Each end of a servo rotor needs a piece that closes the rows of magnets and gives room for balancing compound, about 2 g/cm³, in any direction round the axis. It slides onto a 9.98 mm shaft seat and is bonded there, one face against the rotor core; the magnets reach a radius of 11.6 mm, and it turns at up to 5,000 r/min inside a fixed 24 mm bore. At the tighter end, 3.5 mm is free between the core and a shaft collar, which the piece must fill because it also sets the core's position. The magnets' field must not be short-circuited. Two per motor make 200,000 a year.

The piece must not carry magnetic flux across the magnets' ends, which rules out plain steel. Brass C360 is non-magnetic and cuts quickly, so the ring is turned from tube and then drilled.

It is 3.5 mm thick, the distance from collar to core. The 10 mm bore slides on with 0.02 mm for adhesive. At 22.4 mm outside it covers most of the magnets' ends and still runs 0.8 mm clear of the fixed bore.

Six 2.5 mm through holes at 8 mm radius take the compound. One full hole holds 4.9 × 3.5 = 17 mm³, or 34 mg, which corrects 0.27 g mm; neighbouring holes filled together give the directions between. About 1.7 mm of brass stays inside the holes and 1.9 mm outside. The rim and the bore have 0.3 mm chamfers.

CAD program (OpenSCAD, mm):

```openscad
// Balance ring. Closes each end of the magnet rows; its holes take the balancing putty.

$fn = 96;

eps = 0.01;

LEAD_IN = 0.3;
CORE_BORE = 10;
BALANCE_D = 22.4;
BALANCE_T = 3.5;
BALANCE_HOLES = [6, 8, 2.5];  // holes: count, radius, size

count = BALANCE_HOLES[0];
radius = BALANCE_HOLES[1];
size = BALANCE_HOLES[2];

// Ring with a lead-in on both ends of the rim and the bore
module ring() {
    ri = CORE_BORE / 2;
    ro = BALANCE_D / 2;
    rotate_extrude()
        polygon([
            [ri + LEAD_IN, 0],
            [ro - LEAD_IN, 0],
            [ro, LEAD_IN],
            [ro, BALANCE_T - LEAD_IN],
            [ro - LEAD_IN, BALANCE_T],
            [ri + LEAD_IN, BALANCE_T],
            [ri, BALANCE_T - LEAD_IN],
            [ri, LEAD_IN]
        ]);
}

difference() {
    ring();
    for (i = [0 : count - 1])
        rotate([0, 0, i * 360 / count])
            translate([radius, 0, -eps])
                cylinder(d = size, h = BALANCE_T + 2 * eps);
}
```
